Between a robot's vertical arm and its tilting wrist lies this piece, with every position here taken from the arm's axis. Above it stands the arm's foot, 139 x 90 mm, with M10 screws on a 104 x 54 mm pattern, and an air coupler with a 62 x 22 mm base centred 175 mm to the right and 68 mm back, held by two M5 screws 50 mm apart along it. Below hang two 16 mm side plates centred 104 mm to either side and reaching from 42 mm ahead to 38 mm back, each with three M8 holes 28 mm ahead, 2 mm ahead and 24 mm back, and two air cylinders 47.5 mm to either side and 6 mm back, each pushing up with 2.5 kN on four M6 screws at 60 x 30 mm. Hoses pass down 128 mm right and 62 mm back. The yearly need is 40.

Everything in the wrist meets here, so one thick flat piece is simpler than a welded frame. 6061-T6 keeps the moving mass low, and milling from both faces suits 40 a year.

The plate is 460 x 144 x 25 mm and centred 10 mm behind the arm's axis. It carries the coupler's whole base on the right and leaves 7.5 mm of metal behind the 25 mm hose hole.

The cylinders push up and the side plates pull down, 56.5 mm farther out. The foot lies on top and can't hold up the plate's ends, so the plate is reckoned without its help. Across two of the M10 holes, that bends it with at most 2,500 x 56.5 / ((144 - 2 x 10) x 25² / 6) = 11 MPa, far below the 240 MPa at which 6061-T6 yields.

Some of the cylinders' screws lie under the arm's foot, so their heads are sunk 7 mm. The foot's M10 holes are tapped through. The side plates' screws pass through from above, outside the foot, where a key reaches them.

The model, in CadQuery:

```python
"""Flat plate. Its origin is the middle of its underside, 10 behind the arm's axis; x points right, y back and z up."""

import itertools
import math
import cadquery as cq

KICK_OUT = 1225
TOOL_FACE = -665 - KICK_OUT
ARM_D = 100
ARM_Y = TOOL_FACE + 21 + ARM_D / 2
FLAT_L, FLAT_W, FLAT_T, FLAT_Y = 460, 144, 25, ARM_Y + 10
HOSE_HOLE, HOSE_HOLE_D = (128, ARM_Y + 62), 25
PIVOT_Y = TOOL_FACE + 55
SIDE_X = 96
SIDE_T = 16
FLIP_X = 47.5
FLIP_EYE_Y = ARM_Y + 6
THREADS = {3: (0.5, 5.5, 2.5, 3.4, 6.5), 4: (0.7, 7, 3, 4.5, 8), 5: (0.8, 8.5, 4, 5.5, 10), 6: (1, 10, 5, 6.6, 11), 8: (1.25, 13, 6, 9, 15),
           10: (1.5, 16, 8, 11, 18), 12: (1.75, 18, 10, 13.5, 20), 16: (2, 24, 14, 17.5, 26), 20: (2.5, 30, 17, 22, 33)}


def grid(xs, ys):
    """Points on the plate, from x and the y of the whole machine."""
    return [(x, y - FLAT_Y) for x, y in itertools.product(xs, ys)]


def pair(distance, middle=0):
    return middle - distance / 2, middle + distance / 2


def tapped_hole(d, depth):
    """Thread to depth, and the tap drill three pitches further."""
    pitch = THREADS[d][0]
    core = round(d - pitch + 0.01, 1)
    drilled = depth + 3 * pitch
    return (
        cq.Workplane("XZ")
        .polyline([(0, 0), (d / 2, 0), (d / 2, -depth), (core / 2, -depth), (core / 2, -drilled), (0, -drilled - 0.3 * core)])
        .close()
        .revolve(360, (0, 0), (0, 1))
    )


FOOT_SCREWS = grid(pair(104), pair(54, ARM_Y))
SIDE_SCREWS = grid(pair(2 * SIDE_X + SIDE_T), [PIVOT_Y + y for y in (-12, 14, 40)])
CLEVIS_SCREWS = grid(pair(60, -FLIP_X) + pair(60, FLIP_X), pair(30, FLIP_EYE_Y))
COUPLER_SCREWS = grid(pair(50, 175), [ARM_Y + 68])

plate = (
    cq.Workplane("XY")
    .rect(FLAT_L, FLAT_W)
    .extrude(FLAT_T)
    .edges("|Z")
    .fillet(3)
    .faces(">Z")
    .workplane(origin=(0, 0, 0))
    .pushPoints(SIDE_SCREWS)
    .hole(THREADS[8][3])
    .pushPoints(CLEVIS_SCREWS)
    .cboreHole(THREADS[6][3], THREADS[6][4], 7)
    .pushPoints(FOOT_SCREWS)
    .hole(10)
    .pushPoints([(HOSE_HOLE[0], HOSE_HOLE[1] - FLAT_Y)])
    .hole(HOSE_HOLE_D)
)

# Blind holes, threaded 1.5 pitches past the screws' tips; the M5x30 heads bear 20 above the plate.
coupler_hole = tapped_hole(5, math.ceil(30 + 1.5 * THREADS[5][0]))
for x, y in COUPLER_SCREWS:
    plate = plate.cut(coupler_hole.translate((x, y, FLAT_T + 20)))

result = plate
```
